Design the plate that carries the cart's electrics, 5.2 kg in all, in its rear tower; 100 a year. It's loaded on the bench, then passes a 560×680 opening onto six M4 standoffs at x ±248, z −308, 10 and 308 from its centre. Metal cases should be earthed through it.

Units, width×height, with their x:
- z −240: fuses 30×70 at −220, −185, −150; contactors 44×54 at −105, −55, −5; fuse block 70×54 at 65; busbar 110×26 at 175.
- z −70: drives 85×130 at −185, −80, 25; drive 66×100 at 125; relay 68×100 at 210.
- z 95: converters 160×90 at −145, 100×70 at 20; fuse block 70×54 at 140.
- z 235: computer 190×110 at −125.

M4 eyes lie height+14 apart, central; on units over 80 wide, also width−16 apart. A circuit board at (140, 220) has M3 points at x 0, ±65, z ±40.

With this many fixings and no bends, the plate is a job for the laser alone. I take 2 mm galvanised DX51D and leave it unpainted: the zinc protects it indoors, and bare metal lets the cases earth through their screws.

At 520 x 640 mm, with 5 mm corners, it passes the opening with 20 mm to spare on each side. Six 4.5 mm holes match the standoffs, 12 mm in from the long edges.

Once the plate hangs in the tower nobody can hold a nut behind it, so every unit is screwed from the front into a captive nut. That takes 48 holes of 5.4 mm for M4 clinch nuts, pressed in from the back. The circuit board needs air under its solder joints, so its six points are 4.2 mm holes for pressed M3 standoffs.

The part in CadQuery (millimetres):

```python
"""Electrical plate.

Heights are from the floor: the plate's centre is at z = 660. The units stand on the face at y = 0, which looks toward +y.
"""

import cadquery as cq

SERVICE_Z = 660
PLATE_SIZE = (520, 640)
ELECTRIC_T = 2
PLATE_HOLES = [(x, SERVICE_Z + z) for x in (-248, 248) for z in (-308, 10, 308)]
UNITS = {  # width, height, depth, places
    "Main fuse": (30, 70, 35, [(-220, 420)]),
    "Charge fuse": (30, 70, 35, [(-185, 420)]),
    "Supply fuse": (30, 70, 35, [(-150, 420)]),
    "Contactor": (44, 54, 55, [(-105, 420), (-55, 420), (-5, 420)]),
    "Drive fuses": (70, 54, 35, [(65, 420)]),
    "Busbar": (110, 26, 25, [(175, 420)]),
    "Servo drive": (85, 130, 34, [(-185, 590), (-80, 590), (25, 590)]),
    "Conveyor drive": (66, 100, 30, [(125, 590)]),
    "Safety relay": (68, 100, 45, [(210, 590)]),
    "Converter 24 V": (160, 90, 38, [(-145, 755)]),
    "Converter 12 V": (100, 70, 30, [(20, 755)]),
    "Control fuses": (70, 54, 35, [(140, 755)]),
    "Computer": (190, 110, 50, [(-125, 895)]),
}
CONTROLLER_AT = (140, 880)
CONTROLLER_HOLES = [(x, y) for x in (-65, 0, 65) for y in (-40, 40)]
SIDES = (-1, 1)
PASS = {3: 3.4, 4: 4.5, 5: 5.5, 6: 6.6, 8: 9}  # clearance holes
CLINCH_HOLE = {4: 5.4, 5: 6.4, 6: 8.7}
STANDOFF_HOLE = {3: 4.2, 4: 7.1}


def grid(across, along):
    return [(i * across / 2, j * along / 2) for i in SIDES for j in SIDES]


def around(middle, points):
    return [(middle[0] + x, middle[1] + y) for x, y in points]


def unit_holes(name):
    """Where a unit's ears are screwed, about its middle."""
    width, height = UNITS[name][:2]
    return grid(width - 16, height + 14) if width > 80 else [(0, s * (height / 2 + 7)) for s in SIDES]


UNIT_POINTS = [p for name, unit in UNITS.items() for middle in unit[3] for p in around(middle, unit_holes(name))]
CONTROLLER_POINTS = around(CONTROLLER_AT, CONTROLLER_HOLES)

result = (
    cq.Workplane("XZ")
    .moveTo(0, SERVICE_Z)
    .rect(*PLATE_SIZE)
    .extrude(ELECTRIC_T)
    .edges("|Y")
    .fillet(5)
    .pushPoints(PLATE_HOLES)
    .circle(PASS[4] / 2)
    .cutBlind(ELECTRIC_T)
    .pushPoints(UNIT_POINTS)
    .circle(CLINCH_HOLE[4] / 2)
    .cutBlind(ELECTRIC_T)
    .pushPoints(CONTROLLER_POINTS)
    .circle(STANDOFF_HOLE[3] / 2)
    .cutBlind(ELECTRIC_T)
)
```
